A thin tube in a knotting machine spins at up to 1,200 rpm while a lever shifts it along its axis. A collar on the tube takes the lever's push.

Interfaces:
- Tube: bronze, 4.5 mm outside, wall 0.7 mm. Another tube slides inside it with 0.05 mm of clearance all round, so it must not be dented.
- A thrust washer lies on each side of the collar: bore 8.7, outside 14, thickness 0.8 mm.
- In front, the lever's 3 mm pin bears on the washer. Its end is 4.5 mm from the axis.
- Behind, a coil spring, 10.4 mm inside, presses on the other washer with up to 9 N.

Further needs:
- The fitter sets the tube's position along the axis, and must be able to release it later. A slot in the shaft that turns the tube fixes its angle.
- The tube itself takes about 2 N along its axis.
- 300 pieces a year, oiled by hand.

A set screw would dent the 0.7 mm wall and jam the inner tube. So the collar clamps all round: it is slit, and one M2 screw closes it. That also lets the fitter set the position freely, and release it again.

It is turned from C45 with a 4.5 mm bore. The middle flange is 14 mm across, like the washers, and 4.1 mm wide, so the screw's 3.8 mm head fits between them. Hubs of 8.5 mm on both sides centre the washers. The front one is only 1.3 mm long and passes inside the pin's end with 0.25 mm to spare. The rear one, 2.6 mm long, reaches into the spring.

The slit is 0.6 mm wide and runs through the bore to 4.8 mm beyond the axis. That leaves a 2.2 mm bridge in the flange as the hinge. Slit and screw seat are wire cut after turning, which puts no force on the thin halves.

The part in CadQuery (millimetres):

```python
"""Push collar."""

import cadquery as cq

PUSH_TUBE = (4.5, 3.1)
PUSH_COLLAR_Y, PUSH_HUB, THRUST_WASHER = (153.8, 157.9), (8.5, 152.5, 160.5), (8.7, 14, 0.8)  # hub: diameter, from, to
PUSH_SLIT, PUSH_SCREW, PUSH_SCREW_SEAT = 0.6, (-4.4, sum(PUSH_COLLAR_Y) / 2), 2.2  # of the collar's clamp; the seat from the slit's middle


def make_push_collar():
    """Its screw clamps it on the tube, and so holds the tube's place along its axis.

    z runs to the rear along the tube's axis, from the machine's zero: the front hub begins at 152.5.
    """
    d, start, end = PUSH_HUB
    bore, hub, flange = PUSH_TUBE[0] / 2, d / 2, THRUST_WASHER[1] / 2
    lead = 0.3

    collar = (
        cq.Workplane("XZ")
        .polyline([
            (bore, start),
            (hub - lead, start),
            (hub, start + lead),
            (hub, PUSH_COLLAR_Y[0]),
            (flange, PUSH_COLLAR_Y[0]),
            (flange, PUSH_COLLAR_Y[1]),
            (hub, PUSH_COLLAR_Y[1]),
            (hub, end - lead),
            (hub - lead, end),
            (bore, end),
        ])
        .close()
        .revolve(360, (0, 0, 0), (0, 1, 0))
    )

    # the slit, and the screw's seat
    slit = (
        cq.Workplane("XY", origin=(-PUSH_SLIT / 2, -8, start))
        .box(PUSH_SLIT, 8 + 4.8, end - start, centered=False)
        .edges("|Z and >Y")
        .fillet(0.25)
    )
    seat = (
        cq.Workplane("XY", origin=(PUSH_SCREW_SEAT, -8, start))
        .box(8 - PUSH_SCREW_SEAT, 8 + PUSH_SCREW[0] + 2.3, end - start, centered=False)
        .edges("|Z and >Y and <X")
        .fillet(0.25)
    )

    thread = cq.Workplane("YZ").center(*PUSH_SCREW).circle(2 / 2).extrude(10, both=True)
    clearance = cq.Workplane("YZ").center(*PUSH_SCREW).circle(2.2 / 2).extrude(PUSH_SCREW_SEAT)

    return collar.cut(slit).cut(seat).cut(thread).cut(clearance)


result = make_push_collar()
```
